- The nose of a plush dog for children from three years: black, upright and about 17 x 14 mm to suit the face.
- It would fit the small-parts cylinder, so a 90 N pull must not take it off.
- Datum: the outer face of the plush, on the nose's axis.
- Plush: 0.9 mm thick, with a 4 mm hole on the vertical middle seam. The seam may stay open for a few millimetres below the hole.
- Behind it, a nylon lock washer, 12 mm across, is pushed on by hand and squeezes the plush to 0.7 mm. Its cone of four fingers narrows from 8.4 to 4.06 mm inside and ends 5 mm further back; the slits are 0.8 mm wide.
- Loose stuffing lies behind.
- 100,000 a year.

A 90 N pull rules out glue on pile, so the nose has a barbed stem through the cloth. It is moulded in black ABS in one piece. The barbs are undercuts, and two slides in the mould form them.

The stem is 4 mm thick and 9.5 mm long, with four rings of 5 mm at 1.2 mm pitch. The third ring's shelf stands 5.7 mm back, exactly where the washer's fingers end when the plush is squeezed to 0.7 mm. Of the two rings before it, inside the washer's cone, the first lies idle. The second is 5 mm across where the cone is 4.84 mm inside, and holds the fingers' ends about 0.1 mm outward. The ring behind the third serves thicker cloth. The fingers would cover 5.3 mm² of the shelf, of which the slits leave about three quarters, so 90 N press it with some 22 MPa. ABS yields at about 40 MPa, so the shelf holds.

A round stem could turn. A keel 1.2 mm wide, reaching 5.5 mm below the axis, lies in the open seam and keeps the nose upright.

The face is a rounded triangle, point down, 5 mm high, with two nostrils and a shallow groove.

CAD program (CadQuery, mm):

```python
"""Nose. A rounded triangle, point down, with two nostrils and a groove from between them to the point."""

import cadquery as cq

LEAD = 0.3  # length of each ring's edge, along the stem
NOSE_W, NOSE_H, NOSE_HIGH = 17, 14, 5
NOSE_GROOVE = (0.7, 0.92)
STEM_D, STEM_L, BARB, BARB_PITCH, BARBS, NOSE_KEEL = 4, 9.5, 0.5, 1.2, 4, (1.2, 5.5)
LOCK_WASHER_H = 5
CLAMPED = 0.7


def turned(*points):
    """A body of revolution about z through points (radius, z)."""
    return cq.Workplane("XZ").polyline(points).close().revolve(360, (0, 0, 0), (0, 1, 0))


def barbed_stem():
    """The ratchet stem of an eye or of the nose, behind z = 0."""
    r, first = STEM_D / 2, BARB_PITCH * (BARBS - 2) - CLAMPED - LOCK_WASHER_H
    rings = [(r + high, first - k * BARB_PITCH - land) for k in range(BARBS) for high, land in ((0, 0), (BARB, 0), (BARB, LEAD))]
    return turned((0, 0), (r, 0), *rings, (r - BARB, -STEM_L), (0, -STEM_L))


def nose_keel(root, tip):
    """A keel under the nose's stem, which lies in a gap of the middle seam and keeps the nose upright."""
    wide, long = NOSE_KEEL
    return (
        cq.Workplane("XY")
        .box(wide, long, abs(tip - root), centered=(True, False, False))
        .translate((0, -long, min(root, tip)))
    )


def nose_body(share=1.0):
    outline = [(0, -0.53), (0.26, -0.36), (0.48, 0.08), (0.42, 0.36), (0, 0.47), (-0.42, 0.36), (-0.48, 0.08), (-0.26, -0.36)]
    sections = []
    for size, z in ((1, 0), (0.96, 0.3), (0.86, 0.58), (0.68, 0.8), (0.44, 0.94), (0.2, 1)):
        points = [cq.Vector(x * NOSE_W * size, y * NOSE_H * size, z * NOSE_HIGH) * share for x, y in outline]
        edge = cq.Edge.makeSpline(points, periodic=True, parameters=list(range(9)))
        sections.append(cq.Wire.assembleEdges([edge]))
    return cq.Workplane(obj=cq.Solid.makeLoft(sections))


wide, floor = NOSE_GROOVE
nostrils = (
    cq.Workplane("XZ")
    .pushPoints([(way * 0.2 * NOSE_W, NOSE_HIGH + 0.6) for way in (1, -1)])
    .sphere(2, combine=False)
)
groove = (
    cq.Workplane("XY")
    .box(wide, NOSE_H, NOSE_HIGH, centered=(True, False, False))
    .translate((0, -NOSE_H, 1))
    .cut(nose_body(floor))
)

result = (
    nose_body()
    .cut(nostrils)
    .cut(groove)
    .union(barbed_stem())
    .union(nose_keel(0, 0.1 - CLAMPED))
)
```
